We need the cover over the electronics of a crop-spraying drone. It keeps out rain, drift and rinsing water, and comes off for service. Datum: centre of the body floor's top face, nose +y, mm.

The floor has sides at 142 and corner faces at 170, with a rib at each side and a 144 wide panel at each end, 3 proud. A sponge strip 2 thick lies along its edge. Six spacers with 14 mm feet stand at (±136.4, 0) and (±64, ±136.4). Their feet lean 3 degrees inward and take M3 screws 5.5 up. They carry a top plate, whose upper face is 50 up and whose edge runs 5.5 inside the floor's; its screw heads reach 52 up.

Four 35 mm arm tubes leave on the diagonals, axis 24 up, in rubber collars made for a 48 wide arch that is open below. Inside, the flight controller reaches 70 up at the centre, the satellite antenna 68 at y -76 and the radio 66 at y 72. Both must see out. 300 a year.

Antenna and radio sit underneath, so the cover must be plastic. At 300 a year a vacuum-formed ABS shell needs one simple tool, where an injection mould of this size would cost far more. I form it over a male tool, because the inside is the face that must fit the spacers.

The skirt leans 3 degrees, which frees it from the tool and matches the spacers' feet. Ribs and end panels step out 3 mm, so the spacers stand directly behind the wall and the screws do not pull it in. The wall is 1.6 mm; creases are rounded to 5 mm outside, and sloping facets and a crowned top stiffen it and shed water.

The top is 89 mm above the floor, which leaves at least 13 mm over the flight controller for its plugs. The foot stops 1.3 mm above the floor and squeezes the 2 mm sponge by 0.7 mm. Four arches, open below, are routed after forming, so the shell lifts straight off over the arms.

The model, in build123d:

```python
"""Canopy."""

import functools
import math
from collections import namedtuple
from build123d import *

ARM_TURNS = (45, 135, 225, 315)
DECK_GAP = 48
SPACER_FOOT_D = 14
SPACER_X = 64
CANOPY_RIB = (3, 11)
CANOPY_HALF, CANOPY_CORNER, CANOPY_PANEL, CANOPY_STEP, CANOPY_DRAFT = 142, 170, 72, 3, 3
CANOPY_H, CANOPY_CROWN_R, CANOPY_CROWN_Y, CANOPY_EDGE, CANOPY_WALL, CANOPY_SCREW_Z, CANOPY_GAP = 89, 800, -40, 5, 1.6, 5.5, 1.3
CANOPY_FACETS = [((140, 0, 55), 21, 0), ((0, -140, 54), 38, -90), ((0, 140, 55), 42, 90),  # a point, its slope, the way it faces
                 ((118, -118, 53), 56, -45), ((118, 118, 53), 58, 45), ((56, 15, 84), 11, 45)]
ARCH_R = 24
CLEAR = {3: 3.4, 4: 4.5, 5: 5.5}
ON_BASE = (Align.CENTER, Align.CENTER, Align.MIN)
Bore = namedtuple("Bore", "at way d depth tap thread ream through", defaults=(0, 0, False, True))


def sin(a):
    return math.sin(math.radians(a))


def cos(a):
    return math.cos(math.radians(a))


def tan(a):
    return math.tan(math.radians(a))


def mirrored(points):
    """The right half of an outline, bottom to top, closed by its mirror image."""
    return points + [(-x, y) for x, y in reversed(points) if x]


def moved(points, by):
    """An anticlockwise outline with every side moved inward."""
    out = []
    for a, b, c in zip([points[-1], *points], points, [*points[1:], points[0]]):
        u, v = (Vector(*b) - Vector(*a)).normalized(), (Vector(*c) - Vector(*b)).normalized()
        step = Vector(-u.Y - v.Y, u.X + v.X) * (by / (1 + u.dot(v)))
        out.append((b[0] + step.X, b[1] + step.Y))
    return out


def rod(at, way, d, length, mode=Mode.ADD):
    with Locations(Plane(at, z_dir=way)):
        Cylinder(d / 2, length, align=ON_BASE, mode=mode)


def bore(at, way, d, length):
    rod(at, way, d, length, Mode.SUBTRACT)


def drill(holes):
    for h in holes:
        bore(h.at, h.way, h.d, h.depth)
        if h.tap:
            bore(h.at, h.way, h.tap, h.thread)


SPACER_R = CANOPY_HALF + CANOPY_STEP - CANOPY_WALL - SPACER_FOOT_D / 2
SPACERS = [Rot(0, 0, a) * Pos(SPACER_R, y) for a, ys in ((0, [0]), (180, [0]), (90, [-SPACER_X, SPACER_X]), (270, [-SPACER_X, SPACER_X])) for y in ys]
CANOPY_SCREW = Plane((SPACER_FOOT_D / 2 + CANOPY_WALL - CANOPY_SCREW_Z * tan(CANOPY_DRAFT), 0, CANOPY_SCREW_Z), z_dir=(cos(CANOPY_DRAFT), 0, sin(CANOPY_DRAFT)))


def canopy_plan():
    """The foot of the canopy: a rib on each side, the corner face for the arm, a raised panel at each end."""
    corner, proud = CANOPY_CORNER * math.sqrt(2) - CANOPY_HALF, CANOPY_HALF + CANOPY_STEP
    quarter = [(proud, CANOPY_RIB[0]), (CANOPY_HALF, CANOPY_RIB[1]), (CANOPY_HALF, corner), (corner, CANOPY_HALF), (CANOPY_PANEL + 8, CANOPY_HALF), (CANOPY_PANEL, proud)]
    return mirrored([(x, -y) for x, y in reversed(quarter)] + quarter)


@functools.cache
def canopy_body(inset):
    """The canopy's outside (0) or its inside (the wall), running on below the trim line."""
    with BuildPart() as body:
        for z in (-20, 100):
            with BuildSketch(Plane.XY.offset(z)):
                Polygon(*moved(canopy_plan(), CANOPY_EDGE + z * tan(CANOPY_DRAFT)), align=None)
        loft(ruled=True)
        with Locations(Pos(0, CANOPY_CROWN_Y, CANOPY_H - CANOPY_CROWN_R) * Rot(0, 90, 0)):
            Sphere(CANOPY_CROWN_R - CANOPY_EDGE, mode=Mode.INTERSECT)
        for (x, y, z), slope, way in CANOPY_FACETS:
            for side in (1, -1) if x else (1,):
                facet = Plane((side * x, y, z), z_dir=(side * sin(slope) * cos(way), sin(slope) * sin(way), cos(slope)))
                split(bisect_by=facet.offset(-CANOPY_EDGE), keep=Keep.BOTTOM)
        offset(amount=CANOPY_EDGE - inset)  # rounds every crease
    return body.part


def arch(radius, drop):
    with BuildSketch(Plane.YZ) as outline:
        Circle(radius)
        Rectangle(2 * radius, drop, align=(Align.CENTER, Align.MAX))
    return outline.sketch


def canopy_holes():
    seats = [Plane(place * CANOPY_SCREW.location).offset(1) for place in SPACERS]
    return [Bore(tuple(seat.origin), tuple(-seat.z_dir), CLEAR[3], CANOPY_WALL + 2) for seat in seats]


with BuildPart() as canopy:
    add(canopy_body(0))
    add(canopy_body(CANOPY_WALL), mode=Mode.SUBTRACT)
    split(bisect_by=Plane.XY.offset(CANOPY_GAP))
    for turn in ARM_TURNS:
        extrude(Rot(0, 0, turn) * Pos(CANOPY_CORNER - 8, 0, DECK_GAP / 2) * arch(ARCH_R, DECK_GAP), 12, dir=(cos(turn), sin(turn), 0), mode=Mode.SUBTRACT)
    drill(canopy_holes())

result = canopy.part
```
